We need the pinion that drives the base axis of a painting robot, 150 a year. It sits on a servo motor whose shaft points straight down. Measure everything from the motor's flange face.

The shaft is 35 mm in diameter and ends at 58 mm. Its key is 10 mm wide, stands 3 mm proud and runs from 8 to 55 mm. The mating gear has 96 teeth of module 2.5, with its axis 150 mm from the shaft and its teeth between 37 and 59 mm. The motor is lowered in with the pinion already on it, through a 76 mm hole.

Torque is 28.4 N m rated and 71 N m peak, at up to 3,000 rpm and in both directions. The gears run in grease. The pinion must not creep down the shaft.

A centre distance of 150 mm with a 96-tooth gear leaves 2 × 150 / 2.5 − 96 = 24 teeth. The tip circle is 65 mm, which passes the 76 mm hole.

The teeth run from 36 to 60 mm, 1 mm past the gear at each end, so small height errors cost no contact width. Peak tooth force is 71 / 0.030 = 2,370 N. Over 22 mm of module 2.5 that is about 130 MPa at the root, well within hardened 42CrMo4. The blank is turned, the teeth are hobbed and hardened, and the bore is ground to 35.04 mm.

A plain hub of 53 mm reaches back to 10 mm. It lies just below the 53.75 mm root circle, so the hob runs out freely. The keyway goes right through and leaves over 5 mm under the tooth roots. An M6 set screw in the hub, 22 mm from the flange, bears on the key and stops the pinion sliding down.

The part in build123d (millimetres):

```python
"""Turn pinion."""

from functools import cache
from itertools import pairwise
from math import acos, atan2, cos, degrees, pi, radians, sin, tan
from typing import NamedTuple
from build123d import *

SHOULDER = (440, 835)  # axis 2, ahead of axis 1 and above the foot
LOWER_ARM = 940
LEAN, DIP = 39, 26
STAND = Rot(0, 0, 180)
LOWER = STAND * Pos(SHOULDER[0], 0, SHOULDER[1]) * Rot(0, -LEAN, 0)
UPPER = LOWER * Pos(0, 0, LOWER_ARM) * Rot(0, LEAN + DIP, 0)
LEAD_IN = 0.5  # chamfer at each seat and shoulder
PLAY = 0.04
PITCH = {3: 0.5, 4: 0.7, 5: 0.8, 6: 1, 8: 1.25, 10: 1.5, 12: 1.75, 16: 2, 20: 2.5}
CLEARANCE = {3: 3.4, 4: 4.5, 5: 5.5, 6: 6.6, 8: 9, 10: 11, 12: 13.5, 16: 17.5}  # ISO 273
COUNTERBORE = {4: 8, 5: 10, 6: 11, 8: 15, 10: 18, 12: 20, 16: 26}  # for ISO 4762 heads


class Level(NamedTuple):
    """A flat place on a piece. Points are given in its plane."""
    plane: Plane
    way: int = 1

    def out(self, by):
        return Level(self.plane.offset(self.way * by), self.way)

    def back(self):
        return Level(self.plane, -self.way)

    def moved(self, place):
        return Level(Plane(place * self.plane.location), self.way)

    @property
    def normal(self):
        return self.plane.z_dir * self.way

    def at(self, spot=(0, 0)):
        """The place of a point, with Z toward the air."""
        return Plane(self.plane.from_local_coords(tuple(spot)), self.plane.x_dir, self.normal).location


def up(z): return Level(Plane.XY.offset(z))


def down(z): return up(z).back()


def far(y): return Level(Plane.XZ.offset(-y))


def near(y): return far(y).back()


def front(x): return Level(Plane.YZ.offset(x))


def rear(x): return front(x).back()


def xyz(vector):
    return [round(c, 4) for c in Vector(vector)]


def polar(r, angle, centre=(0, 0)):
    return (centre[0] + r * cos(radians(angle)), centre[1] + r * sin(radians(angle)))


def circle_of(count, d, start=0, centre=(0, 0)):
    return [polar(d / 2, start + 360 * k / count, centre) for k in range(count)]


def spun(points, place=Location()):
    """A solid of revolution about Z from (diameter, z) points."""
    return Solid.revolve(Face(Wire.make_polygon([(d / 2, 0, z) for d, z in points])), 360, Axis.Z).moved(place)


X, Y, Z = (1, 0, 0), (0, 1, 0), (0, 0, 1)


class Bore(NamedTuple):
    """A round recess. keep: a spigot that stays in it; cored: what is open already; over: what stands above the level."""
    level: Level
    d: float
    depth: float
    spots: tuple = ((0, 0),)
    keep: float = 0
    cored: float = 0
    fit: bool = False
    over: float = 0
    ground: bool = False  # an H7 seat in iron that is too large for the boring head

    def solids(self):
        lead, top = 2 * LEAD_IN * self.fit, self.over + 0.01
        if self.keep:
            points = [(self.keep, -self.depth), (self.d, -self.depth), (self.d, top), (self.keep - lead, top)]
            points += [(self.keep - lead, 0), (self.keep, -LEAD_IN)] * self.fit
        else:
            points = [(0, -self.depth), (self.d, -self.depth)] + [(self.d, -LEAD_IN), (self.d + lead, 0)] * self.fit
            points += [(self.d + lead, top), (0, top)]
        return [spun(points, self.level.at(spot)) for spot in self.spots]


class Hole(NamedTuple):
    """Drilled depth deep, to the lips of a 118 degree point; with a pitch, tapped d over thread."""
    level: Level
    spots: list
    d: float
    depth: float
    pitch: float = 0
    thread: float = 0
    reamed: bool = False

    @property
    def drill(self):
        return round(self.d - self.pitch + 0.001, 1) if self.pitch else self.d

    def solids(self):
        points = [(0, 0.01), (self.d, 0.01)] + [(self.d, -self.thread), (self.drill, -self.thread)] * bool(self.pitch)
        points += [(self.drill, -self.depth), (0, -self.depth - 0.3 * self.drill)]
        return [spun(points, self.level.at(spot)) for spot in self.spots]

    def threads(self):
        return [{"male": False, "d": self.d, "pitch": self.pitch, "from": xyz(self.level.at(spot).position),
                 "to": xyz(self.level.out(-self.thread).at(spot).position)} for spot in self.spots if self.pitch]


def tapped(level, spots, d, thread, pitch=None):
    pitch = pitch or PITCH[d]
    return Hole(level, spots, d, thread + 2 * pitch, pitch, thread)


class Bolts(NamedTuple):
    """ISO 4762 screws. level: the tapped face; grip: from there to the heads."""
    level: Level
    spots: list
    size: int
    grip: float
    length: int

    @property
    def heads(self):
        return self.level.out(self.grip)

    def tapped(self, through=0):
        return tapped(self.level, self.spots, self.size, (through or round(self.length - self.grip)) + 2 * PITCH[self.size])

    def clear(self):
        return Hole(self.heads, self.spots, CLEARANCE[self.size], self.grip + 0.5)

    def seats(self, depth, d=None):
        return Bore(self.heads.out(depth), d or COUNTERBORE[self.size], depth, self.spots)

    def moved(self, place):
        return self._replace(level=self.level.moved(place))

    def within(self, place):
        return self.moved(place.inverse())


def machine(cuts):
    """Takes machined features from the piece that is being built."""
    for cut in cuts:
        if solids := cut.solids():
            add(solids, mode=Mode.SUBTRACT)


SPOT_FACE = 2


class Turned(NamedTuple):
    """A piece for the lathe: outside and inside as (diameter, z) with z rising; grooves as (from diameter, to diameter, z0, z1)."""
    outside: list
    inside: list = ()
    grooves: list = ()

    def section(self):
        """The half section, outside first, with a lead-in on every square edge."""
        inside = self.inside or [(0, self.outside[0][1]), (0, self.outside[-1][1])]
        corners = [Vector(d / 2, z) for d, z in [*self.outside, *inside[::-1]]]
        corners = [b for a, b in pairwise([corners[-1], *corners]) if (a - b).length > 1e-6]
        points = []
        for a, b, c in zip([corners[-1], *corners], corners, [*corners[1:], corners[0]]):
            square = (b - a).normalized().cross((c - b).normalized()).Z > 0.999 and b.X > 0
            ends = [b + (p - b).normalized() * LEAD_IN for p in (a, c)] if square else [b]
            points += [(round(2 * p.X, 3), round(p.Y, 3)) for p in ends]
        return points


def steps(z, *lands):
    """(diameter, z) points of a stepped shaft or bore that starts at z, from (diameter, z at which it ends)."""
    starts = [z, *(end for _, end in lands)]
    return [point for (d, end), start in zip(lands, starts) for point in ((d, start), (d, end))]


def turned(blank, cuts=(), less=()):
    with BuildPart() as piece:
        with BuildSketch(Plane.XZ):
            Polygon(*[(d / 2, z) for d, z in blank.section()], align=None)
            for d0, d1, z0, z1 in blank.grooves:
                with Locations(((d0 + d1) / 4, (z0 + z1) / 2)):
                    Rectangle(abs(d1 - d0) / 2, z1 - z0, mode=Mode.SUBTRACT)
        revolve(axis=Axis.Z)
        if less:
            add(less, mode=Mode.SUBTRACT)
        machine(cuts)
    return piece.part


class Keyway(NamedTuple):
    """DIN 6885 keyway in a hub, on +X."""
    bore: float
    z0: float
    z1: float

    @property
    def width(self):
        return KEYS[self.bore][0]

    @property
    def reach(self):
        return self.bore / 2 + KEYS[self.bore][1] - KEYS[self.bore][2] + 0.3

    def solids(self):
        return [Solid.make_box(self.reach, self.width, self.z1 - self.z0, Plane((0, -self.width / 2, self.z0)))]


KEYS = {14: (5, 5, 3), 20: (6, 6, 3.5), 24: (8, 7, 4), 35: (10, 8, 5)}  # shaft: width, height, depth of the seat
PRESSURE_ANGLE = 20


def involute(r, pitch_r, angle=PRESSURE_ANGLE):
    """How far, in radians, a flank has wound from the pitch circle to the radius r."""
    roll = [acos(min(pitch_r * cos(radians(angle)) / q, 1)) for q in (r, pitch_r)]
    return tan(roll[0]) - roll[0] - tan(roll[1]) + roll[1]


class Teeth(NamedTuple):
    """Hobbed involute teeth about Z, one of them on +X."""
    module: float
    count: int
    z0: float
    z1: float
    backlash: float = 0.1
    angle: float = PRESSURE_ANGLE

    @property
    def tip(self):
        return self.module * (self.count + 2)

    @property
    def root(self):
        return self.module * (self.count - 2.5)

    def solids(self):
        r = self.module * self.count / 2
        root, base, top = self.root / 2, r * cos(radians(self.angle)), self.tip / 2 + 0.2
        radii = [max(root, base), r, top]
        halves = [degrees((pi * self.module / 2 + self.backlash) / (2 * r) + involute(q, r, self.angle)) for q in radii]
        left, right = ([polar(q, way * a) for q, a in zip(radii, halves)] for way in (1, -1))
        floor = [polar(root, halves[0]), (root, 0), polar(root, -halves[0])]
        edges = [Edge.make_three_point_arc(*points) for points in (left, right, floor)] + [Edge.make_line(left[2], right[2])]
        if base > root:
            edges += [Edge.make_line(floor[0], left[0]), Edge.make_line(floor[2], right[0])]
        gap = Solid.extrude(Face(Wire(edges)), (0, 0, self.z1 - self.z0))
        return [gap.moved(Pos(0, 0, self.z0) * Rot(0, 0, 360 * (k + 0.5) / self.count)) for k in range(self.count)]


class Servo(NamedTuple):
    """Flange face at z = 0, shaft toward +Z."""
    square: float
    flange: float
    pilot: float
    circle: float
    screw: int
    screw_length: int
    shaft: float
    shaft_length: float
    d: float
    stator: float
    brake: float
    encoder: float
    plug: float

    def bolts(self):
        return Bolts(down(0), circle_of(4, self.circle, 45), self.screw, self.flange, self.screw_length)

    def shaft_end(self):
        """The tapped centre hole, DIN 332."""
        return tapped(up(self.shaft_length), [(0, 0)], *((DRAW_BOLT, 18) if self.shaft > 20 else (5, 10)))

    def sockets(self):
        """Where the power and the encoder cable leave, both toward +Z."""
        return [(self.d / 2 + self.plug / 2 + 1, way * self.plug * 0.6, z)
                for way, z in ((1, -self.stator - 4), (-1, -self.stator - self.brake - 4))]


MAIN_SERVO = Servo(180, 18, 114.3, 200, 12, 35, 35, 58, 174, 150, 60, 40, 26)
DRAW_BOLT = 8
CLAMP_HEIGHT, TRUNK_HEIGHT, CLAMP_PAD = 42, 46, 8  # of the bundle over a clamp's seat; of the boss under that
DECK_CLAMP_RISE = 35
TRUNK_CLAMP = rear(TRUNK_HEIGHT), (0, 215)  # on axis 1
TURN_PINION_TEETH = Teeth(2.5, 24, 36, 60)
TURN_PINION = Turned(steps(10, (53, TURN_PINION_TEETH.z0), (TURN_PINION_TEETH.tip, TURN_PINION_TEETH.z1)),
                     steps(10, (MAIN_SERVO.shaft + PLAY, TURN_PINION_TEETH.z1)))
TURN_PINION_KEYWAY = Keyway(MAIN_SERVO.shaft, 10, TURN_PINION_TEETH.z1)
TURN_PINION_CUTS = [tapped(front(26.5), [(0, 22)], 6, 11.5)]


@cache
def make_turn_pinion():
    return turned(TURN_PINION, [TURN_PINION_TEETH, TURN_PINION_KEYWAY, *TURN_PINION_CUTS])


DECK = 605
DUCT_FLOOR = 264
DUCT_CLAMP = near(DUCT_FLOOR + CLAMP_PAD - SPOT_FACE), (190, 722)
HUB_WEB = (84, 122)
HUB_CLAMP = near(HUB_WEB[1] + CLAMP_PAD - SPOT_FACE), (0, 57)
ARM_CLAMP = near(184), (-11, 715)  # behind the arm's cover
CABLE_TUBE_AT = (188, 114)
PEAR_FLOOR = 322
PEAR_ANGLE = degrees(atan2(*CABLE_TUBE_AT[::-1]))
PEAR_CLAMP = near(PEAR_FLOOR + CLAMP_PAD - SPOT_FACE), polar(143, PEAR_ANGLE)
FRAMES = {"base": STAND, "head": STAND, "lower arm": LOWER, "upper arm": UPPER}
LEFT = (0, -1, 0)


def route(body, *stations):
    """(point, heading) in a link's frame."""
    plane = Plane(FRAMES[body])
    return [(body, plane.from_local_coords(point), (plane.from_local_coords(heading) - plane.origin).normalized()) for point, heading in stations]


def beside(stations, a, b):
    """The line of one cable in a bundle: a and b across it at its first station, carried along without twist."""
    across, line = Plane(stations[0][1], z_dir=stations[0][2]), []
    offset = across.x_dir * a + across.y_dir * b
    for (_, _, before), (body, point, heading) in pairwise([stations[0], *stations]):
        offset -= (before + heading) * (offset.dot(heading) / (1 + before.dot(heading)))
        line.append((body, point + offset, heading))
    return line


def cable(d, stations, finish="black rubber"):
    return {"d": d, "finish": finish, "through": [[body, xyz(point), xyz(heading)] for body, point, heading in stations]}


def through(level, spot):
    """The middle of a harness clamp."""
    return level.out(CLAMP_HEIGHT).at(spot).position


PEAR_WAY = Vector(CABLE_TUBE_AT[0], 0, CABLE_TUBE_AT[1]).normalized()
TRUNK = TRUNK_CLAMP[0].out(TRUNK_HEIGHT).at(TRUNK_CLAMP[1]).position
THROUGH_AXIS_1 = [  # a loop lets the back cover come off; between the two clamps the cables twist
    *route("base", ((-180, 0, 165), (0.2, 0, -1)), ((-100, 0, 90), X), (TRUNK - (0, 0, 45), Z), (TRUNK, Z), ((0, 0, 400), Z)), *route("head", ((0, 0, DECK + DECK_CLAMP_RISE + 10), Z))]
TO_THE_ELBOW = [
    *route("head", ((18, 80, 720), (0.25, 1, 0)), ((45, 215, 720), Y), ((45, 255, 720), Y), ((102, 312, 720), X), (through(*DUCT_CLAMP), X),
           ((280, 312, 735), (1, 0, 0.3)), ((395, 312, 800), (9, 0, 7)), ((SHOULDER[0], 255, SHOULDER[1]), LEFT)),
    *route("lower arm", ((0, 225, 0), LEFT), (through(*HUB_CLAMP), Z), ((0, 174, 260), (0, 0.08, 1)), ((-16, 212, 540), (0, 0.14, 1)),
           (through(*ARM_CLAMP), Z), ((-4, 232, 810), Z), ((0, 234, LOWER_ARM - 55), Z), ((0, 289, LOWER_ARM), Y)),
    *route("upper arm", ((0, 315, 0), Y), (PEAR_WAY * 55 + (0, 370, 0), PEAR_WAY), (through(*PEAR_CLAMP), PEAR_WAY), (PEAR_WAY * 165 + (0, 370, 0), PEAR_WAY),
           ((CABLE_TUBE_AT[0], 315, CABLE_TUBE_AT[1]), LEFT), ((CABLE_TUBE_AT[0], 100, CABLE_TUBE_AT[1]), LEFT))]


def lead(start, lay, rest, finish="black rubber", onward=TO_THE_ELBOW):
    d, in_trunk, *in_arm = lay
    along_the_arm = beside(THROUGH_AXIS_1 + onward, *in_arm[0])[len(THROUGH_AXIS_1):] if in_arm else []
    return cable(d, start + beside(THROUGH_AXIS_1, *in_trunk) + along_the_arm + rest, finish)


result = make_turn_pinion()
```
